Needed: 4,000 toothed discs a year, each the motor-side half of a twin-disc sprocket that drives a small robot's plastic track in dry, dusty rooms.

- The sprocket moves 14 links a turn. Link pitch is 9.35 mm under pull.
- Links rest on the sprocket with inner faces 1.5 mm inside the pin line. Midway between pins each has a window, 4.4 mm along the track and 3.2 across.
- The track touches only about 30 degrees of the sprocket. It must not climb the teeth when it overruns the motor, and slack links must find their teeth.
- Hub: a hexagon 9.03 mm across flats, with corners turned to 10 mm, to be held without play.
- The other disc is joined by three M3 spacers on a 23 mm circle; the teeth of both must line up.
- A road wheel passes 25.4 mm from the axis.
- Stall: 0.93 N m, or 45 N at the track.

With so little wrap, the tooth form decides this disc. The teeth are 2.8 mm wide with parallel flanks, so an overrunning link has no slope to climb. Their pitch is 9.15 mm, 0.2 under the track's, which lets a slack link drop on. The root radius is only 0.2 mm, so a window's edge bears on straight flank, while the tips are rounded at 1.2 to lead in.

The disc measures 46 mm over its teeth and clears the road wheel by 2.4. Flats beside each tooth, 18.5 mm from the axis, carry the links. If one tooth takes the whole 45 N at 1.5 mm above its root, it sees 67 / 2.6 = 26 MPa, so 2 mm of 5052-H32 is enough.

Laser cutting suits the outline at this volume. The hexagon is cut small and broached to 9.00 for a 0.03 mm press fit. A 2 mm hole lines up the two discs, and three windows save weight.

The part in CadQuery (millimetres):

```python
"""Inner sprocket disc."""

from math import atan2, cos, degrees, hypot, pi, radians, sin, tan
import cadquery as cq

SHEET = 2  # thickness of the disc
M3_CLEAR = 3.3
PITCH = 9.35  # pin to pin under pull, with the play of the hinges taken up
KNUCKLE_R = 1.5
TEETH, SPROCKET_TIP_D, SPROCKET_BOLT_CIRCLE = 14, 46, 23
TOOTH_WIDTH, TOOTH_TIP_RADIUS = 2.8, 1.2  # parallel flanks, up which a link doesn't climb when the track overruns the motor
TOOTH_ROOT_RADIUS = 0.2  # small, so that a window's edge bears on the straight flank
SPROCKET_PITCH = PITCH - 0.2  # always under the track's, so that a slack link drops onto its tooth
SPROCKET_SEAT_R = SPROCKET_PITCH / 2 / tan(pi / TEETH) - KNUCKLE_R  # where the links' inner faces lie
SPROCKET_WINDOW = [(3.7, -9.6, 1), (8.2, -13.4, 1), (3, -16.3, 5)]
INDEX_HOLE, INDEX_R = 2, 16.5  # lines up the teeth of the two discs
SEAT_HEX = 9


def polar(r, angle):
    return r * cos(radians(angle)), r * sin(radians(angle))


def mirrored(corners):
    return [(-x, *rest) for x, *rest in reversed(corners)]


def rounded(corners):
    """A plate from corners (x, y, radius)."""
    plate = cq.Workplane("XY").polyline([c[:2] for c in corners]).close().extrude(SHEET)
    for x, y, r in corners:
        plate = plate.edges(cq.selectors.NearestToPointSelector((x, y, SHEET / 2))).fillet(r)
    return plate


def sprocket_rim():
    """Corners of the toothed rim: a link lies on the flat to each side of a tooth."""
    foot, tip, flank = SPROCKET_SEAT_R - 0.05, SPROCKET_TIP_D / 2, TOOTH_WIDTH / 2
    tooth = [(foot, -flank, TOOTH_ROOT_RADIUS), (tip, -flank, TOOTH_TIP_RADIUS), (tip, flank, TOOTH_TIP_RADIUS), (foot, flank, TOOTH_ROOT_RADIUS), (foot, foot * tan(pi / TEETH), 4)]
    return [(*polar(hypot(x, y), degrees(atan2(y, x)) + 90 + k * 360 / TEETH), r) for k in range(TEETH) for x, y, r in tooth]


disc = rounded(sprocket_rim())
window = rounded(SPROCKET_WINDOW + mirrored(SPROCKET_WINDOW))
for angle in (0, 120, 240):
    disc = disc.cut(window.rotate((0, 0, 0), (0, 0, 1), angle))

holes = (
    cq.Workplane("XY")
    .polarArray(SPROCKET_BOLT_CIRCLE / 2, 90, 360, 3)
    .circle(M3_CLEAR / 2)
    .extrude(SHEET)
)
index_hole = cq.Workplane("XY").center(0, INDEX_R).circle(INDEX_HOLE / 2).extrude(SHEET)
# centres it on the hub and takes the torque
seat = cq.Workplane("XY").polygon(6, SEAT_HEX / cos(pi / 6)).extrude(SHEET)

result = disc.cut(holes).cut(index_hole).cut(seat)
```
